Two round wells in a robot's arm, one open upward and one downward, give access to gear screws and must be closed against dust and fingers. Each well is up to 88 mm wide at its mouth and is surrounded by a milled recess, 104.6 mm across and 1.5 deep, with four M3 threads evenly spaced on a 97 mm circle. The cover carries no load but a hand leaning on it, and comes off for service. A year's production takes 600.

With no load but a hand, the cheapest flat piece is right: a disc cut by laser from DC01 sheet, then deburred and painted. The same disc fits both wells.

I make it 1.5 mm thick, so it lies flush in its recess and leaves no edge to catch a sleeve. Only the low screw heads stand out. At 104 mm across it has 0.3 mm of play all round, room for paint and for dropping it in by hand. It rests on a ring 8 mm wide round the well.

The four holes are 3.4 mm for M3. From their edges to the rim there is still 1.8 mm of steel. Any of four positions fits, so there is no wrong way to put it back.

CAD program (CadQuery, mm):

```python
"""Arm cap."""

import math
import cadquery as cq

CLEAR = {3: 3.4, 4: 4.5, 5: 5.5, 6: 6.6, 10: 11}


def ring_of(circle, count, start=0, about=(0, 0)):
    """Points evenly spaced on a pitch circle."""
    turns = [math.radians(start + 360 * k / count) for k in range(count)]
    return [(about[0] + circle / 2 * math.cos(t), about[1] + circle / 2 * math.sin(t)) for t in turns]


CAP_D = 104
CAP_T = 1.5
CAP_SCREWS = ring_of(97, 4, 45)

cap = (
    cq.Workplane("XY")
    .circle(CAP_D / 2)
    .extrude(CAP_T)
    .faces(">Z")
    .workplane(origin=(0, 0, CAP_T))
    .pushPoints(CAP_SCREWS)
    .hole(CLEAR[3])
)

result = cap
```
